A small outdoor robot drives on two endless tracks. Design the track; 300 are needed a year.

- It runs on two equal wheels, 456 mm apart, with no tensioner. The rear one drives.
- Each wheel is 38 mm wide, with a rim radius of 71.6 mm and 38 tooth gaps at 12 mm pitch, measured 1 mm outside the rim. Gaps are 3.25 mm deep, 5.1 mm wide at the floor and about 7.2 mm at the rim.
- A groove 5 mm wide and 3.5 mm deep runs round the middle of each rim.
- From the wheels' middle plane there is 37 mm to the hull and 35 mm to the next wheel outboard.
- Inside the loop, a battery pod reaches 67 mm below the axles and 64 mm above.
- The ground lies 82 mm below the axles.
- Peak drive torque is 9 N m, forward or reverse; top speed is 10 km/h.
- Mud, water, −20 to +50 °C.

With no tensioner, the belt itself must keep its tension. Plain polyurethane would creep, so it is moulded over an endless polyester tape, 32 × 0.6 mm, lying on the pitch line. Three hundred belts a year justify the mould.

The belt is made 1364 mm long for a path of 1368 mm. At a stiffness of 48 kN, the 0.29% stretch gives about 140 N. The peak pull is 9 / 0.0726 = 124 N. Reverse is the worst case, because 910 of the 1364 mm then carry the pull; the slack run still keeps 140 − 124 × 0.67 = 57 N.

There are 114 teeth, 3 mm high. A 4 mm ridge runs in the wheels' grooves and keeps the belt from walking off. The band is 66 mm wide, which leaves 4 mm to the hull and 2 mm outboard. Its 24 tapered cleats stand 8.4 mm high and reach the ground line. Narrow slots in every third tooth gap are left by the mould's noses, which hold the tape at its depth.

The model, in build123d:

```python
"""Main track."""

import math
from functools import cache
from build123d import *

AXLE_Z, WHEELBASE = 82, 456
TOOTH_PITCH, TOOTH_HIGH, TOOTH_ROOT, TOOTH_TIP = 12, 3, 6.6, 4.6
CORD_DEPTH, CORD_THICK, CORD_NOSE, CORD_NOSE_TEETH = 1, 0.6, 0.8, 3  # a tape of polyester cords lies on a belt's pitch line, on the mould's noses in every third gap
TRACK_CORD = 32
TRACK_STRETCH = 2
TRACK_WIDE = 66
TRACK_THICK = 2
TRACK_CLEATS = 24
WHEEL_TEETH = 38
GUIDE_RIDGE = 4
FLIPPER_TEETH = 36
TIP_TEETH = 10
WHEEL_R, FLIPPER_R, TIP_R = (n * TOOTH_PITCH / math.tau - CORD_DEPTH for n in (WHEEL_TEETH, FLIPPER_TEETH, TIP_TEETH))


def polar(r, angle):
    return r * math.cos(math.radians(angle)), r * math.sin(math.radians(angle))


def enclosed(edges):
    with BuildSketch(mode=Mode.PRIVATE) as face:
        add(Face(Wire(edges)))
    return face.sketch


def outline(*points):
    """A face through corners: (x, y) is sharp, (x, y, r) rounded, (x, y, -c) chamfered."""
    ends, edges = [], []
    for before, here, after in zip(points[-1:] + points[:-1], points, points[1:] + points[:1]):
        p, r = Vector(here[:2]), here[2] if len(here) > 2 else 0
        u, v = (Vector(before[:2]) - p).normalized(), (Vector(after[:2]) - p).normalized()
        half = math.radians(u.get_angle(v)) / 2
        back = r / math.tan(half) if r > 0 else -r
        ends.append((p + u * back, p + (u + v).normalized() * (r / math.sin(half) - r) if r > 0 else None, p + v * back))
    for (start, crown, end), following in zip(ends, ends[1:] + ends[:1]):
        if crown is not None:
            edges.append(Edge.make_three_point_arc(start, crown, end))
        elif (end - start).length > 1e-6:
            edges.append(Edge.make_line(start, end))
        if (following[0] - end).length > 1e-6:
            edges.append(Edge.make_line(end, following[0]))
    return enclosed(edges)


def rect(x0, x1, y0, y1, r=0):
    return outline((x0, y0, r), (x1, y0, r), (x1, y1, r), (x0, y1, r))


def wrapped(*rounds):
    """The face that a string encloses when it is drawn anticlockwise round circles (x, y, r)."""
    ways = []
    for (x0, y0, r0), (x1, y1, r1) in zip(rounds, rounds[1:] + rounds[:1]):
        ways.append(math.degrees(math.atan2(y1 - y0, x1 - x0) - math.acos((r0 - r1) / math.hypot(x1 - x0, y1 - y0))))
    on = lambda circle, angle: Vector(circle[:2]) + Vector(polar(circle[2], angle))
    edges = []
    for k, circle in enumerate(rounds):
        edges.append(Edge.make_three_point_arc(on(circle, ways[k - 1]), on(circle, ways[k - 1] + (ways[k] - ways[k - 1]) % 360 / 2), on(circle, ways[k])))
        edges.append(Edge.make_line(on(circle, ways[k]), on(rounds[(k + 1) % len(rounds)], ways[k])))
    return enclosed(edges)


def channel(start, end, wide):
    return wrapped((*start, wide / 2), (*end, wide / 2))


def pad(face, z0, z1, on=Plane.XY, mode=Mode.ADD):
    extrude(on.offset(min(z0, z1)) * face, abs(z1 - z0), dir=on.z_dir, mode=mode)


def pocket(face, z0, z1, on=Plane.XY):
    pad(face, z0, z1, on, Mode.SUBTRACT)


def belt_length(r0, r1, span):
    taper = math.asin((r0 - r1) / span)
    return 2 * span * math.cos(taper) + (r0 + CORD_DEPTH) * (math.pi + 2 * taper) + (r1 + CORD_DEPTH) * (math.pi - 2 * taper)


def on_belt(s, r0, r1, span):
    """The frame on a belt's land, y outward, s along its cords from the far side of the first wheel."""
    taper, whole = math.asin((r0 - r1) / span), belt_length(r0, r1, span)
    s %= whole
    way, s = (1, s) if s <= whole / 2 else (-1, whole - s)
    wrap, run = (r0 + CORD_DEPTH) * (math.pi / 2 + taper), span * math.cos(taper)
    out = math.degrees(math.pi - min(s, wrap) / (r0 + CORD_DEPTH) - max(s - wrap - run, 0) / (r1 + CORD_DEPTH))
    part = min(max((s - wrap) / run, 0), 1)
    x, y = polar(r0 + (r1 - r0) * part, out)
    return Pos(x + span * part, way * y) * Rot(0, 0, way * out - 90)


def cord_band(r0, r1, span):
    inner, outer = CORD_DEPTH - CORD_THICK / 2, CORD_DEPTH + CORD_THICK / 2
    return wrapped((0, 0, r0 + outer), (span, 0, r1 + outer)) - wrapped((0, 0, r0 + inner), (span, 0, r1 + inner))


def belt(r0, r1, span, wide, thick, cord, teeth, first_tooth, cleat, cleats, first_cleat):
    """An endless toothed belt, moulded over a tape of width cord; cleat is (base, top, height, width at the base, width at the top)."""
    whole = belt_length(r0, r1, span)
    base, top, high, wide_base, wide_top = cleat
    pad(wrapped((0, 0, r0 + thick), (span, 0, r1 + thick)), -wide / 2, wide / 2)
    pocket(wrapped((0, 0, r0), (span, 0, r1)), -wide / 2, wide / 2)
    tooth = outline((-TOOTH_TIP / 2, -TOOTH_HIGH), (TOOTH_TIP / 2, -TOOTH_HIGH), (TOOTH_ROOT / 2 + 0.2, 0.6), (-TOOTH_ROOT / 2 - 0.2, 0.6))
    all_teeth = Sketch([on_belt(first_tooth + whole * k / teeth, r0, r1, span) * tooth.face() for k in range(teeth)])
    pad(all_teeth, -wide / 2, wide / 2)
    sunk, inset = 1.5, ((base - top) / 2, (wide_base - wide_top) / 2)
    with Locations(*(on_belt(first_cleat + whole * k / cleats, r0, r1, span) * Pos(0, thick - sunk) for k in range(cleats))):
        Wedge(base, high + sunk, wide_base, *inset, base - inset[0], wide_base - inset[1], align=(Align.CENTER, Align.MIN, Align.CENTER))
    nose = rect(-CORD_NOSE / 2, CORD_NOSE / 2, -0.5, CORD_DEPTH).face()
    noses = Sketch([on_belt(first_tooth + whole * (k + 0.5) / teeth, r0, r1, span) * nose for k in range(0, teeth, CORD_NOSE_TEETH)])
    pocket(noses - cord_band(r0, r1, span), -wide / 2, wide / 2)
    pocket(cord_band(r0, r1, span), -cord / 2, cord / 2)


@cache
def make_main_track():
    """Tape and polyurethane stretch by their length under 48 kN, so the belt is wound on with 140 N. The peak pull of 124 N leaves 57 N in the slack run;
    at 50 C and with the polyurethane relaxed, 30 N. A tooth needs 9.4 mm of slack to jump."""
    span = WHEELBASE - TRACK_STRETCH
    ridge = channel((0, 0), (span, 0), 2 * (WHEEL_R + 0.5)) - channel((0, 0), (span, 0), 2 * (WHEEL_R - TOOTH_HIGH - 0.2))
    cleat = (15, 7, AXLE_Z - WHEEL_R - TRACK_THICK, TRACK_WIDE - 2, TRACK_WIDE - 20)
    with BuildPart() as track:
        belt(WHEEL_R, WHEEL_R, span, TRACK_WIDE, TRACK_THICK, TRACK_CORD, 3 * WHEEL_TEETH, 0, cleat, TRACK_CLEATS, 0)
        pad(ridge, -GUIDE_RIDGE / 2, GUIDE_RIDGE / 2)  # runs in the wheels' grooves
    return track.part


result = make_main_track()
```
